- Belt pulley on the rear end of a hollow drive tube in a robot's forearm. It also keeps the tube's bearing against its shoulder.
- Datum: the tube's rear end; forward is positive.
- Tube: ground seat of 30.012 mm from 0 to 29, with a 6 × 4 × 12 mm key centred at 8.
- Ball bearing 30 × 47 × 9 mm from 20 to 29. Only its inner ring, about 35 mm outside, may be touched.
- Belt HTD 8M, 12 mm wide, from 0.5 to 12.5, 1:1 with a 28-tooth pulley that guides its rear edge.
- Behind, a coupling of 40 mm ends at −3. Ahead, another belt begins at 20.5.
- 14 Nm peak at 3,270 rpm; permanent fit, dry.
- One per robot, 600 a year.

Two jobs share 20 mm of length. The first 13 mm carry 28 teeth. A 77 mm flange follows, on the forward side, because the mating pulley guards the rear edge. It ends at 14.5 mm, 6 mm short of the next belt.

From there a 35 mm hub reaches to the bearing and presses on its inner ring alone.

That hub is thin: 2.4 mm of wall, and only 0.7 mm over the keyway, or 0.43 mm at the keyway's corners. So it just acts as a spacer: from 14 to 20 mm the bore is opened to 30.2 mm, and clears the tube by 0.09 mm all round. A press fit right through would burst it. On the tube, which is bored to 22 mm, such a fit presses at about 30 MPa and pulls the hub open with 450 N per mm of length. That is some 1,000 MPa at those corners, and C45 yields below 500 MPa. The 14 mm of fit that remain hold about 100 Nm even without the key. The key lies almost wholly under the teeth, where more than 14 mm of steel remains between keyway and groove.

The fit is permanent, so the first 14 mm of the bore are ground to 29.97 mm, 0.042 mm under the seat, and pressed on over the key. No screw or clip is needed, which keeps the rear face clear of the coupling 3 mm away.

C45 is turned, the teeth are milled and the keyway is broached straight through.

The model, in build123d:

```python
"""A5 tube pulley."""

import math
from typing import NamedTuple
from build123d import *

PRESS = 0.03
LEAD = 1  # lead-in chamfer of seats and spigots
PITCH = {3: 0.5, 4: 0.7, 5: 0.8, 6: 1, 8: 1.25, 10: 1.5, 12: 1.75, 16: 1.5, 20: 2.5}  # M16 has a fine thread
A5_SEAT = 30
SPLINE_MODULE = 0.7
SPLINE_PLAY = 0.06
BELT_PITCH = 8
BELT_LINE = 0.69
REAR_TEETH = 28
CHEEK_TEETH = 24
PULLEY_FACE = 13
PULLEY_FLANGE = 1.5
FLANGE_OVER = {REAR_TEETH: 7, CHEEK_TEETH: 5}
GROOVE_DEEP, GROOVE_ROOT, GROOVE_FLARE, GROOVE_TIP = 3.6, 2.65, 9, 0.95  # ISO 13050 H8M: depth, bottom radius, flare of each flank and tip radius
A4_BELT_X = -152
A5_BELT_X = -172
LOW_KEY = (6, 4, 2.5)
X = (1, 0, 0)
Y = (0, 1, 0)
Z = (0, 0, 1)


def polar(r, angle):
    return r * math.cos(math.radians(angle)), r * math.sin(math.radians(angle))


def facing(way, at=(0, 0, 0)):
    """The plane through a point that faces that way."""
    return Plane(at, x_dir=Y if abs(way[0]) > 0.99 else X if abs(way[0]) < 1e-9 else Vector(way).cross(Vector(Z if abs(way[2]) < 1e-9 else Y)), z_dir=way)


def outline(points, plane=Plane.XY):
    """A sketch through corners (u, v) or (u, v, radius)."""
    turn = sum(a[0] * b[1] - a[1] * b[0] for a, b in zip(points, [*points[1:], points[0]]))
    with BuildSketch(plane) as sketch:
        Polygon(*[p[:2] for p in (points if turn > 0 else points[::-1])], align=None)
        for p in points:
            if len(p) > 2:
                fillet(sketch.vertices().sort_by_distance((p[0], p[1], 0))[0], p[2])
    return sketch.sketch


def spin(profile, way=Z, at=(0, 0, 0), mode=Mode.ADD):
    """Revolves corners (radius, height) about an axis."""
    plane = facing(way, at)
    seam = plane.x_dir.rotate(Axis((0, 0, 0), way), 37)
    return revolve(outline(profile, Plane(at, x_dir=seam, z_dir=seam.cross(plane.z_dir))), Axis(at, way), mode=mode)


def rod(d, start, end, way=Z, at=(0, 0, 0), mode=Mode.ADD, bore=0):
    return spin([(bore / 2, start), (d / 2, start), (d / 2, end), (bore / 2, end)], way, at, mode)


def prism(points, start, end, way=Z, mode=Mode.ADD, taper=0):
    """Extrudes corners from start to end along X (corners y, z), Y (corners x, z) or Z (corners x, y)."""
    plane = {X: Plane.YZ.offset(start), Y: Plane.XZ.offset(-start), Z: Plane.XY.offset(start)}[way]
    return extrude(outline(points, plane), abs(end - start), dir=Vector(way) * math.copysign(1, end - start), taper=taper, mode=mode)


def rectangle(u0, u1, v0, v1, radius=0):
    return [(u, v, radius) if radius else (u, v) for u, v in ((u0, v0), (u1, v0), (u1, v1), (u0, v1))]


def cut_profile(cut):
    r, ri, top, low = cut.d / 2, cut.inner / 2, cut.over, -cut.depth
    if cut.kind == "tap":
        core, floor = (cut.d - PITCH[cut.d]) / 2, low - 3 * PITCH[cut.d]
        return [(0, top), (r, top), (r, low), (core, low), (core, floor), (0, floor - core * 0.364)]
    if cut.kind in ("drill", "ream"):
        return [(0, top), (r, top), (r, low), (0, low - r * 0.364)]
    if cut.kind == "seat":
        return [(ri, top + 0.5), (r + LEAD, top + 0.5), (r + LEAD, 0), (r, -LEAD), (r, low), (ri, low)]
    if cut.kind == "spigot":
        return [(ri - LEAD, top + 0.5), (r, top + 0.5), (r, low), (ri, low), (ri, -LEAD), (ri - LEAD, 0)]
    return [(ri, top), (r, top), (r, low), (ri, low)]


def machine(cuts):
    """Takes the listed features out of the piece that is being built."""
    for cut in cuts:
        if cut.kind in ("slot", "keyway"):
            tools = []
            for a, b in zip(cut.at[::2], cut.at[1::2]):
                a, b = Vector(a), Vector(b)
                with BuildSketch(Plane((a + b) / 2 + Vector(cut.way) * cut.over, x_dir=b - a, z_dir=cut.way)) as slot:
                    SlotCenterToCenter((b - a).length, cut.d)
                tools.append(extrude(slot.sketch, -cut.depth - cut.over, mode=Mode.PRIVATE))
        elif cut.kind == "notch":
            a, b = (Vector(at) for at in cut.at)
            vee = outline([(-cut.d, cut.d / 2), (0, -cut.d / 2), (cut.d, cut.d / 2)], Plane(a, x_dir=Vector(cut.way).cross(b - a), z_dir=b - a))
            tools = [extrude(vee, (b - a).length, dir=b - a, mode=Mode.PRIVATE)]
        else:
            tool = spin(cut_profile(cut), cut.way, mode=Mode.PRIVATE)
            tools = [Pos(*p) * tool for p in cut.at]
        add([s for t in tools for s in t.solids()], mode=Mode.SUBTRACT)


def pulley_d(teeth):
    return teeth * BELT_PITCH / math.pi - 2 * BELT_LINE


def flange_d(teeth):
    return round(pulley_d(teeth) + FLANGE_OVER[teeth])


class Round(NamedTuple):
    """Outside and inside as corners (radius, z) with z rising; grooves as (diameter, from, to); a hub's keyway as (width, reach, from, to);
    a pulley's teeth, from z = 0; a spline and splined sockets as (teeth, from, to)."""
    outside: list
    inside: list = []
    cuts: list = []
    grooves: list = []
    keyway: tuple = ()
    teeth: int = 0
    spline: tuple = ()
    sockets: list = []


def stepped(start, *steps, bore=False, edge=0.5):
    """Corners of a row of (diameter, end) steps, with their outer edges chamfered. A bore of diameter 0 is solid metal."""
    sign, points = -1 if bore else 1, []
    for k, (d, end) in enumerate(steps):
        if d:
            for z, other, way in ((start, steps[k - 1][0] if k else None, 1), (end, steps[k + 1][0] if k + 1 < len(steps) else None, -1)):
                broken = other is None or sign * (d - other) > 2.5 * edge
                points += [(d / 2 - sign * edge, z), (d / 2, z + way * edge)][::way] if broken else [(d / 2, z)]
        else:
            points += [(0, start), (0, end)]
        start = end
    return points


def hub_keyway(d, key, start, end):
    return key[0], d / 2 + key[1] - key[2] + 0.3, start, end


def turned(shape):
    """Adds a turned piece to the one that is being built."""
    (_, start), (_, end) = shape.outside[0], shape.outside[-1]
    spin([*shape.outside, *(shape.inside or [(0, start), (0, end)])[::-1]])
    for d, z0, z1 in shape.grooves:
        rod(400, z0, z1, mode=Mode.SUBTRACT, bore=d)
    if shape.keyway:
        width, reach, z0, z1 = shape.keyway
        prism(rectangle(0, reach, -width / 2, width / 2), z0, z1, Z, Mode.SUBTRACT)
    if shape.teeth:
        groove = prism(belt_groove(shape.teeth), 0, PULLEY_FACE, Z, Mode.PRIVATE)
        add([groove.rotate(Axis.Z, 360 * (k + 0.5) / shape.teeth).solid() for k in range(shape.teeth)], mode=Mode.SUBTRACT)
    if shape.spline:
        teeth, z0, z1 = shape.spline
        with BuildSketch(Plane.XY.offset(z0)) as gaps:
            Circle(spline_d(teeth) / 2 + 1)
            add(spur_outline(teeth, SPLINE_MODULE, SPLINE_PLAY), mode=Mode.SUBTRACT)
        extrude(gaps.sketch, z1 - z0, mode=Mode.SUBTRACT)
    for teeth, z0, z1 in shape.sockets:
        prism(socket_outline(teeth), z0, z1, Z, Mode.SUBTRACT)
    machine(shape.cuts)


def belt_groove(teeth, beyond=1.05):
    """Corners of one groove on +x: a round bottom, flared flanks and rounded tips."""
    r, (cos, sin) = pulley_d(teeth) / 2, polar(1, GROOVE_FLARE)
    apex, mouth = r - GROOVE_DEEP + GROOVE_ROOT - GROOVE_ROOT / sin, r - 0.1
    half = (mouth - apex) * sin / cos
    side = [(mouth, half, GROOVE_TIP), (mouth, half + beyond), (r + 8, half + beyond)]
    return [*side[::-1], (apex, 0, GROOVE_ROOT), *((u, -v, *tip) for u, v, *tip in side)]


def spline_d(teeth, height=1):
    """The diameter so many modules over the pitch circle."""
    return round(SPLINE_MODULE * (teeth + 2 * height), 1)


def socket_outline(teeth):
    """The broach for a splined socket, with a tooth on +x."""
    flank = involute_gap(teeth, SPLINE_MODULE, 0, spline_d(teeth, -1.2) / 2, spline_d(teeth, 1.25) / 2, 4)
    return [polar(r, 360 * (k + 0.5) / teeth + side * math.degrees(half)) for k in range(teeth) for side in (-1, 1) for r, half in flank[::side]]


def involute_gap(teeth, module, backlash, low, high, count=5):
    """One flank of a tooth gap as (radius, half angle of the gap), from the root up."""
    pitch = teeth * module / 2
    base, inv = pitch * math.cos(math.radians(20)), lambda a: math.tan(a) - a
    start = max(base, low)
    half = lambda r: (math.pi * module / 2 + backlash) / (2 * pitch) - inv(math.radians(20)) + inv(math.acos(min(base / r, 1)))
    radii = [start + (high - start) * (k / (count - 1)) ** 1.5 for k in range(count)]
    return [(low, half(start))] * (low < base) + [(r, half(r)) for r in radii]


def spur_outline(teeth, module, backlash=0.1, first=0):
    """A spur gear with a tooth on +x, turned on by first teeth."""
    pitch = teeth * module / 2
    flank = involute_gap(teeth, module, backlash, pitch - 1.25 * module, pitch + module)
    curve = flank[-5:]
    with BuildSketch() as sketch:
        with BuildLine():
            for k in range(teeth):
                middle, step = 360 * (k + first + 0.5) / teeth, 360 / teeth
                at = lambda p, side, middle=middle: polar(p[0], middle + side * math.degrees(p[1]))
                for side in (-1, 1):
                    Spline(*[at(p, side) for p in curve])
                    if len(flank) > 5:
                        Line(at(flank[0], side), at(flank[1], side))
                Line(at(flank[0], -1), at(flank[0], 1))
                RadiusArc(at(flank[-1], 1), at(flank[-1], -1, middle + step), -flank[-1][0])
        make_face()
    return sketch.sketch


def pulley(teeth, hub, inside, keyway, cuts=()):
    """The teeth run from z = 0 to the flange; hub: steps that follow it."""
    d = pulley_d(teeth)
    return Round(stepped(0, (d, PULLEY_FACE), (flange_d(teeth), PULLEY_FACE + PULLEY_FLANGE), *hub, edge=0.3), inside, list(cuts), keyway=keyway, teeth=teeth)


def shaft_pulley(teeth, hub, shaft, key, bore, *cuts):
    return pulley(teeth, hub, stepped(0, *bore, bore=True, edge=0.3), hub_keyway(shaft, key, 0, bore[-1][1]), cuts)


A5_HUB = A4_BELT_X - A5_BELT_X
HUB_RELIEF = (30.2, 14)  # diameter, and where it begins; the thin hub stands clear of the tube, as a press fit would burst it over the keyway
A5_TUBE_PULLEY = shaft_pulley(REAR_TEETH, [(35, A5_HUB)], A5_SEAT, LOW_KEY, [(A5_SEAT - PRESS, HUB_RELIEF[1]), (HUB_RELIEF[0], A5_HUB)])
shape = A5_TUBE_PULLEY

with BuildPart() as piece:
    turned(shape)

result = piece.part
```
